- Carries a cam roller and passes its push to a coil spring.
- Datum: the roller's axis. The spring lies along +z.
- Roller: 11 across, 8 long, turning on a hardened 4 × 16 dowel that must not turn in this part. The cam is 7 thick and reaches in past the front of this part, beside the roller.
- Spring: 18.5 outside, 13.1 inside, its end at z 5.
- Channel: 22.4 wide across the dowel, 16.8 high along it. The wall that takes the side push is lined with greased stainless strip. A lever sweeps past the front corner on the other side, where the wall starts only at z 5.5 when the roller is at the start of its travel. Beside the spring, floor and roof are open in the middle, as the spring stands 0.85 out of the channel at each.
- Travel 10.2, once a second, for 5 million strides.
- Loads at the end of travel: 249 N along the spring and 120 N sideways at the roller.
- 16,000 a year.

This is a small sliding block with a fork on one side and a spring seat on the other, which moulds well. Acetal runs well on greased stainless steel, and it grips the dowel without a bush.

The body is 22 × 16.4 mm, which leaves 0.2 mm of play on each side. Cheeks on both sides of an 8.6 mm gap hold the dowel in a drilled 3.92 mm hole. The load of 277 N on 4 × 7.4 mm is about 9 MPa.

The spring's end is only 5 mm from the dowel's axis, less than the roller's radius. So the roller's pocket runs on into the 12.8 mm spigot that centres the spring. The spigot has that size only at its tip, and its draft is kept to 1°: the foot is then 12.92 mm, 0.18 mm less than the spring's bore. A draft of 3° would make the foot 13.17 mm, 0.07 mm more than the bore, and the end coil would bind before it is seated.

A body that ended at the spring would be under 10 mm long in a 22 mm channel and would tend to cock. Four fingers reach 8 mm on beside the spring and bring the guided length on the lined wall to about 16 mm. On the lever's side the wall holds only the last 7.5 mm of the fingers at the start of travel, and about 15 mm of the plunger at the end, where the loads are highest. The front corner is bevelled where the lever passes.

The model, in build123d:

```python
"""Plunger."""

import math
from build123d import *

LEFT, RIGHT = 1, -1  # here only signs, for the two sides of the part
SIDES = (LEFT, RIGHT)
AXIS_Z = 13  # the roller's middle over the housing's back; this and the heights below only give PLUNGER_H
BUSH_T = 1
SHIM_T = 0.5
HUB_Z, END_PLAY = 5, 0.2  # the seat of the cam shaft's bush over the housing's back, and the shaft's end play
LEVER_T = 3
CAM_T = 7
SHAFT_COLLAR = 3.2
SHAFT_STEP = 0.5
SHAFT_Z = HUB_Z + BUSH_T
SHAFT_SEAT = SHAFT_STEP + LEVER_T + CAM_T
COLLAR_TOP = SHAFT_Z + SHAFT_SEAT + SHAFT_COLLAR
PLATE_Z = COLLAR_TOP + SHIM_T + END_PLAY + BUSH_T
NEEDLE_BEARING_BORE = 4
ROLLER_D = 11
ROLLER_PIN_D = NEEDLE_BEARING_BORE
PIN_HOLE = ROLLER_PIN_D - 0.08
PLUNGER_W, FORK_GAP, FORK_DEPTH, PLUNGER_SEAT, SLIDE_PLAY = 22, 8.6, 1.5, 5, 0.2
PLUNGER_H, PLUNGER_NOSE, ROLLER_ROOM = 2 * (PLATE_Z - AXIS_Z - SLIDE_PLAY), ROLLER_D / 2 - 0.7, ROLLER_D / 2 + 0.4
FINGER_L, FINGER_W, FINGER_BORE, NOSE_BEVEL, SPIGOT_L = 8, 3.2, 20.8, 3, 3.5
SPIGOT_D = 12.8


def sin(degrees):
    return math.sin(math.radians(degrees))


def cos(degrees):
    return math.cos(math.radians(degrees))


def tan(degrees):
    return math.tan(math.radians(degrees))


def polar(radius, degrees):
    return Vector(radius * cos(degrees), radius * sin(degrees))


def fillets(corners, closed):
    """For each corner (x, y, radius): where its arc starts, passes and ends, its radius and its turn to the left."""
    points, arcs = [Vector(x, y) for x, y, _ in corners], []
    for k in range(len(points)) if closed else range(1, len(points) - 1):
        here, radius = points[k], corners[k][2]
        into, out = (here - points[k - 1]).normalized(), (points[(k + 1) % len(points)] - here).normalized()
        turn = math.degrees(math.atan2(into.cross(out).Z, into.dot(out)))
        reach = radius * tan(abs(turn) / 2)
        middle = here + (out - into).normalized() * radius * (1 / cos(turn / 2) - 1)
        arcs.append((here - into * reach, middle, here + out * reach, radius, turn))
    return arcs


def outline(corners):
    """The face inside rounded corners."""
    arcs = fillets(corners, closed=True)
    with BuildSketch() as sketch:
        with BuildLine():
            for before, (start, middle, end, radius, _) in zip(arcs[-1:] + arcs, arcs):
                if (start - before[2]).length > 1e-4:
                    Line(before[2], start)
                if radius:
                    ThreePointArc(start, middle, end)
        make_face()
    face = sketch.face()
    return face if face.normal_at().Z > 0 else -face


def both_halves(half):
    return half + [(-x, y, radius) for x, y, radius in reversed(half)]


def narrowed(corners, inset):
    """The corners of the same outline, set in all round."""
    turns, found = [arc[4] for arc in fillets(corners, closed=True)], []
    hand = math.copysign(1, sum(turns))
    for before, (x, y, radius), turn in zip(corners[-1:] + corners, corners, turns):
        heading = math.degrees(math.atan2(y - before[1], x - before[0]))
        point = Vector(x, y) + polar(inset / cos(turn / 2), heading + turn / 2 + 90 * hand)
        found.append((point.X, point.Y, radius and max(radius - inset * math.copysign(1, turn) * hand, 0.2)))
    return found


def drafted(corners, low, high, draft):
    """A prism over an outline, true to it at the height low and narrowing toward the height high."""
    with BuildPart() as part:
        loft([outline(corners).moved(Pos(0, 0, low)), outline(narrowed(corners, abs(high - low) * tan(draft))).moved(Pos(0, 0, high))], ruled=True)
    return part.part


def pegs(places, diameter, low, high, draft=0.5):
    """Round bosses or core pins, of that diameter at the height high and widening toward the height low."""
    way = Vector(0, 0, math.copysign(1, high - low))
    return [Solid.make_cone(diameter / 2 + abs(high - low) * tan(draft), diameter / 2, abs(high - low), Plane((x, y, low), z_dir=way)) for x, y in places]


def oblong(x0, x1, y0, y1, radius=0):
    return [(x0, y0, radius), (x1, y0, radius), (x1, y1, radius), (x0, y1, radius)]


def roller_pocket():
    """It reaches on into the spring's spigot."""
    side_view = both_halves([(ROLLER_ROOM + 0.1, -1, 0), (ROLLER_ROOM, ROLLER_ROOM, ROLLER_ROOM - 0.1)])
    with BuildPart() as pocket:
        extrude(outline(side_view).moved(Plane.YZ.location), amount=FORK_GAP, both=True)
        add(drafted(oblong(0.1 - FORK_GAP / 2, FORK_GAP / 2 - 0.1, -PLUNGER_W, PLUNGER_W), ROLLER_D / 2 + 1, 0, -0.5), mode=Mode.INTERSECT)
    return pocket.part


def plunger_blank():
    """z along the spring from the roller's pin, which lies along x."""
    section, nose, side = oblong(-PLUNGER_H / 2, PLUNGER_H / 2, -PLUNGER_W / 2, PLUNGER_W / 2), -PLUNGER_NOSE, PLUNGER_W / 2
    plan = [(side - 0.5, nose, 0), (PLUNGER_W, nose + 3 * side, 0), (-PLUNGER_W, PLUNGER_W, 0), (-PLUNGER_W, nose + side + NOSE_BEVEL, 0), (NOSE_BEVEL - side, nose, 2)]
    with BuildPart() as plunger:
        add(drafted(section, PLUNGER_SEAT, nose - 1, 0.5))
        extrude(outline(plan).moved(Plane.YZ.location), amount=PLUNGER_H, both=True, mode=Mode.INTERSECT)  # bevelled where the lever passes
        add(drafted(oblong(-FORK_GAP / 2, FORK_GAP / 2, -PLUNGER_W, PLUNGER_W), FORK_DEPTH, nose - 2, -0.5), mode=Mode.SUBTRACT)
        for up in SIDES:  # four fingers beside the spring lengthen the guide
            add([drafted(oblong(up * FORK_GAP / 2, up * PLUNGER_H / 2, hand * side, hand * (side - FINGER_W)), PLUNGER_SEAT, PLUNGER_SEAT + FINGER_L, 0.5) for hand in SIDES])
        add(pegs([(0, 0)], FINGER_BORE, PLUNGER_SEAT + FINGER_L, PLUNGER_SEAT), mode=Mode.SUBTRACT)
        add(pegs([(0, 0)], SPIGOT_D, PLUNGER_SEAT, PLUNGER_SEAT + SPIGOT_L, 1))  # so little draft that its foot clears the spring's bore
        add(roller_pocket(), mode=Mode.SUBTRACT)
    return plunger.part


with BuildPart() as plunger:
    add(plunger_blank())
    Cylinder(PIN_HOLE / 2, 2 * PLUNGER_H, rotation=(0, 90, 0), mode=Mode.SUBTRACT)

result = plunger.part
```
